A hollow reducer needs a sleeve that leads wires through its middle and keeps its grease in. The sleeve turns with the reducer's output, at up to 180°/s.

Positions are along the axis from the case's mounting face, positive toward the output.

- The output has a 50 mm bore from 2.3 to 47, then a recess 60.4 mm wide up to its face at 50. Nothing may stand out of that face.
- The input, with a 54 mm bore, turns much faster round the sleeve and must not touch it.
- A 48 × 72 × 8 lip seal sits in the housing from −64 to −56, with its lip at −58. The sleeve is pushed through it from the output's side.
- The housing leaves room down to −68.
- Free passage for wires: at least 35 mm, without sharp edges at the inner end.
- Grease outside, dry inside. 180 a year.

The lip seal sets the outside at 48 mm, and that diameter also passes the fast input with 3 mm to spare all round. C45 is chosen because the seal's track can be induction-hardened and then plunge-ground.

The sleeve is turned from hollow bar, 116.8 mm long. At the output it widens to 50.08 mm over 16 mm, a press fit of 0.08 in the 50 mm bore. A 60 mm collar, 2.8 mm thick, stops it in the recess, 0.2 mm below the face. A 3 mm collar would leave nothing for tolerances: with ±0.1 mm on both collar and recess, it could stand out by 0.2 mm. At 2.8 mm it is flush at worst.

The leading end tapers from 48 to 44.4 mm over 5 mm, about 20°, so that it opens the lip without cutting it. The taper ends at −62, so the lip runs on the full diameter 4 mm further in.

The bore is 38 mm, which leaves a 5 mm wall under the track. Its inner mouth is bevelled for the wires.

The part in OpenSCAD (millimetres):

```openscad
// Cable tube.

$fn = 96;

TIGHT = 0.08;
LEAD = 0.4;  // lead-in of bores and spigots
HOLLOW_RV_OUT_Z = 50;  // the hollow reducer's sizes
HOLLOW_RV_OUT_BORE = 50;
RECESS = 3;
SEAL = [48, 72, 8];
CABLE_TUBE_BORE = 38;
CABLE_TUBE_LIP = 60;
CABLE_TUBE_SEAT_Z = 31;
CABLE_TUBE_SINK = 0.2;  // the collar lies so far below the output's face, so that tolerances can't lift it out
SEAL_TAPER = [44.4, 5];
DRUM_REAR = -68;

CABLE_TUBE_END = DRUM_REAR + 1;
CABLE_TUBE_SEAT = HOLLOW_RV_OUT_BORE + TIGHT;
CABLE_TUBE_TOP = HOLLOW_RV_OUT_Z - CABLE_TUBE_SINK;
COLLAR_Z = HOLLOW_RV_OUT_Z - RECESS;

// (radius, height) corners, the collar's and the upper bore's chamfered
CABLE_TUBE = [
    [CABLE_TUBE_BORE / 2, CABLE_TUBE_END + 2],
    [CABLE_TUBE_BORE / 2 + 1, CABLE_TUBE_END],
    [SEAL_TAPER[0] / 2, CABLE_TUBE_END],
    [SEAL[0] / 2, CABLE_TUBE_END + SEAL_TAPER[1]],
    [SEAL[0] / 2, CABLE_TUBE_SEAT_Z - 4],
    [CABLE_TUBE_SEAT / 2, CABLE_TUBE_SEAT_Z],
    [CABLE_TUBE_SEAT / 2, COLLAR_Z],
    [CABLE_TUBE_LIP / 2 - LEAD, COLLAR_Z],
    [CABLE_TUBE_LIP / 2, COLLAR_Z + LEAD],
    [CABLE_TUBE_LIP / 2, CABLE_TUBE_TOP - LEAD],
    [CABLE_TUBE_LIP / 2 - LEAD, CABLE_TUBE_TOP],
    [CABLE_TUBE_BORE / 2 + LEAD, CABLE_TUBE_TOP],
    [CABLE_TUBE_BORE / 2, CABLE_TUBE_TOP - LEAD],
];

rotate_extrude()
    polygon(CABLE_TUBE);
```
